A floor scrubber's brush deck hangs on two slender guide tubes. If the deck catches a low obstacle, something behind it must take the push before the tubes bend. Please design that stop; there is one at each side.

Heights are from the floor. Above the stop runs a steel rail of the welded frame, 40 mm wide, with its underside at 195. Ahead of it is the straight rear edge of the deck, a 4 mm plate that runs across the full width of the rail. With the deck level, the edge moves between heights of 46 and 130 as it floats and lifts, and has to meet the stop anywhere in that range. Nothing may hang lower than 40.

The drive can push with 960 N, and one stop may get all of it. The place is wet with detergent. We need 600 a year.

The deck's edge can arrive anywhere from 46 to 130 mm up, so the stop needs a plain upright face over that whole height. A length of square tube has one. I hang it from the rail's underside at 195 and end it at 45, just below the lowest edge and above the 40 limit. That makes it 150 long.

The worst push is 960 N at the bottom, about 147 mm below the rail, or 141 N·m. Tube of 30 × 30 × 3 mm has a section modulus near 2,340 mm³, which gives 60 MPa. S235 carries that with room for a sharper knock. The 30 mm width stays within the rail's 40, so it can be welded all round.

It is sawn square at both ends and has no holes. It welds straight to the steel rail, and is coated with the frame against the wet.

CAD program (FreeCAD, mm):

```python
"""Drag stop."""

import FreeCAD as App
import Part
from FreeCAD import Vector

CHASSIS_Z, CHASSIS_T = 240, 5  # top of the chassis plate
UNDER_Z = CHASSIS_Z - CHASSIS_T
RAIL = (40, 3, 6)
POST = (30, 3, 6)
DRAG_Z = 45


def oblong_bar(w, h, r, length):
    """An upright bar, centred on the Z axis, with its long edges rounded."""
    bar = Part.makeBox(w, h, length, Vector(-w / 2, -h / 2, 0))
    upright = [e for e in bar.Edges if abs(e.BoundBox.ZLength - length) < 1e-3]
    return bar.makeFillet(r, upright)


def box_tube(size, length):
    side, wall, r = size
    outer = oblong_bar(side, side, r, length)
    inner = oblong_bar(side - 2 * wall, side - 2 * wall, r - wall, length)
    return outer.cut(inner)


DRAG_STOP_L = UNDER_Z - RAIL[0] - DRAG_Z


def make_drag_stop():
    """It hangs under a rail just behind the deck, and takes a knock off the guide tubes. z = 0 is its lower end, 45 above the floor."""
    return box_tube(POST, DRAG_STOP_L)


result = make_drag_stop()
Part.show(result)
```
